Eight keys of a field instrument must work switches under a sloping deck, and water dripping on them must stay out. Heights are from the switch board, depths from the case's front face, and sideways positions from its centre. The deck's underside is 17 mm up at depth 22 and falls towards the front at 25 degrees; the deck is 3 mm thick, measured upright. Four 13.5 mm holes lie at depth 13, at -9.5, 9.5, 28.5 and 47.5. Four of 9.5 mm lie at -51 and -32 (depth 7.8) and at -44 and -25 (depth 16.4). Under each is a switch 7 mm high that takes 2.6 N over 0.25 mm. A 4 mm indicator passes at 60.3, depth 18.3. The room ends at depth 23.6. Needed: 3,000 a year.

Separate hard keys would each leave an open gap. One sheet of silicone closes all eight holes and carries the keys as well, and it stays soft in the cold. It is compression moulded, parted round the sheet's edge.

The sheet is 1.2 mm thick measured upright, or 1.1 mm square to the slope, and lies against the deck. Eleven posts of 4.5 mm stand on the board and press it there. They are moulded 0.5 mm longer than the gap, so the seal needs no glue or screws.

Each key hangs in a web 1.2 mm wide and 0.5 mm thick measured upright, or 0.45 mm square to the slope, which gives easily over the switch's 0.25 mm. A 5 mm stem under the key rests on the switch.

The keys are 13 and 9 mm across, with 0.25 mm of play all round, and rise 2 mm above the deck. Their tops are parallel to the slope. Seen from above they are shortened, so that they look round to the user. The 4 mm indicator passes through a 3.5 mm hole, which stretches by 0.5 mm and grips it. A 4 mm hole would not squeeze it at all, and the nearest post is 12 mm away, so water could creep past to the board. The indicator is pushed in from below, which also drags the hole's rim up against the deck.

The part in FreeCAD (millimetres):

```python
"""White key mat. z = 0 lies 101 below the top of the switch board; y is the depth from the case's front face."""

from math import cos, radians, tan
import FreeCAD as App
import Part
from FreeCAD import Vector

WIDTH = 136
DEPTH = 150
DECK_Z, DECK_T, CREASE_Y, SLOPE = 121, 3, 22, 25
RIB_PITCH = 19
KEY_RISE = 2
FUNCTION_KEY = (13, 13)
LOW_KEY = (7.8, 9)
HIGH_KEY = (16.4, 9)
FUNCTION_KEYS = [((i - 0.5) * RIB_PITCH, FUNCTION_KEY[0]) for i in range(4)]
LOW_KEYS = [(-i * RIB_PITCH - 3.5, LOW_KEY[0]) for i in (2.5, 1.5)]
HIGH_KEYS = [(-i * RIB_PITCH + 3.5, HIGH_KEY[0]) for i in (2.5, 1.5)]
GREEN_LED = (60.3, 18.3)
LED_D, LED_GRIP = 4, 0.5  # the sheet's hole is this much smaller than the indicator, to seal on it
KEY_BOARD_Z, SWITCH_H = 101, 7  # the board's top
KEY_Z = KEY_BOARD_Z + SWITCH_H
MAT_T, MAT_SEAM, WEB, MAT_POST, MAT_SQUEEZE = 1.2, 23.4, (1.2, 0.5), 4.5, 0.5  # the web round each key: width, thickness
WHITE_POSTS = [(x + RIB_PITCH / 2, 6.5) for x, y in LOW_KEYS + FUNCTION_KEYS] + [(x - RIB_PITCH / 2, 19) for x, y in HIGH_KEYS + FUNCTION_KEYS[1:]]


def deck_z(y):
    return DECK_Z - max(CREASE_Y - y, 0) * tan(radians(SLOPE))


def under_deck(drop):
    """All that lies more than drop below the deck's top face."""
    points = [(-40, -20), (-40, deck_z(-40) - drop), (CREASE_Y, DECK_Z - drop), (DEPTH + 40, DECK_Z - drop), (DEPTH + 40, -20)]
    outline = Part.makePolygon([Vector(-WIDTH, y, z) for y, z in points + points[:1]])
    return Part.Face(outline).extrude(Vector(2 * WIDTH, 0, 0))


def key_radii(d, grow=0):
    """Seen from above; on the slope it is shortened so that its face is round."""
    return d / 2 + grow, d / 2 * cos(radians(SLOPE)) + grow


def key_prism(x, y, radii, height):
    """An upright elliptical prism on the board."""
    ellipse = Part.Ellipse(Vector(x, y, KEY_BOARD_Z), *radii)
    return Part.Face(Part.Wire([ellipse.toShape()])).extrude(Vector(0, 0, height))


def key_groove(x, y, d):
    """The room under the thin web round a key."""
    height = DECK_Z - KEY_BOARD_Z
    ring = key_prism(x, y, key_radii(d, WEB[0]), height).cut(key_prism(x, y, key_radii(d), height))
    return ring.common(under_deck(DECK_T + WEB[1]))


def key_top(x, y, d):
    """A key above the sheet, with its stem below."""
    stem = Part.makeCylinder(2.5, deck_z(y) - 1.5 - KEY_Z, Vector(x, y, KEY_Z))  # stands on its switch
    key = key_prism(x, y, key_radii(d), DECK_Z + 2 * KEY_RISE - KEY_BOARD_Z).common(under_deck(-KEY_RISE))
    top = max(key.Faces, key=lambda face: face.CenterOfMass.z)
    return key.makeFillet(1, top.Edges).cut(under_deck(DECK_T)).fuse(stem)


rows = ((FUNCTION_KEYS, FUNCTION_KEY), (LOW_KEYS, LOW_KEY), (HIGH_KEYS, HIGH_KEY))
keys = [(x, y, size[1]) for places, size in rows for x, y in places]

# One sheet seals the keys' holes; its posts stand on the board and press it against the deck. Each key hangs in a thin web.
points = [(-59, 1.8), (-20, 1.8), (-18, 3.6), (61, 3.6), (61, MAT_SEAM - 0.2), (-59, MAT_SEAM - 0.2)]
outline = Part.makePolygon([Vector(x, y, KEY_BOARD_Z) for x, y in points + points[:1]])
mat = Part.Face(outline).extrude(Vector(0, 0, DECK_Z - KEY_BOARD_Z))
mat = mat.fuse(Part.makeCylinder(3.3, DECK_Z - KEY_BOARD_Z, Vector(*GREEN_LED, KEY_BOARD_Z)))
mat = mat.common(under_deck(DECK_T)).cut(under_deck(DECK_T + MAT_T))
for x, y, d in keys:
    mat = mat.cut(key_groove(x, y, d))
for x, y, d in keys:
    mat = mat.fuse(key_top(x, y, d))

posts = [
    Part.makeCylinder(MAT_POST / 2, 20, Vector(x, y, KEY_BOARD_Z - MAT_SQUEEZE)).common(under_deck(DECK_T + WEB[1]))
    for x, y in WHITE_POSTS
]
led_hole = Part.makeCylinder((LED_D - LED_GRIP) / 2, 20, Vector(*GREEN_LED, KEY_BOARD_Z))

result = mat.multiFuse(posts).cut(led_hole).removeSplitter()
Part.show(result)
```
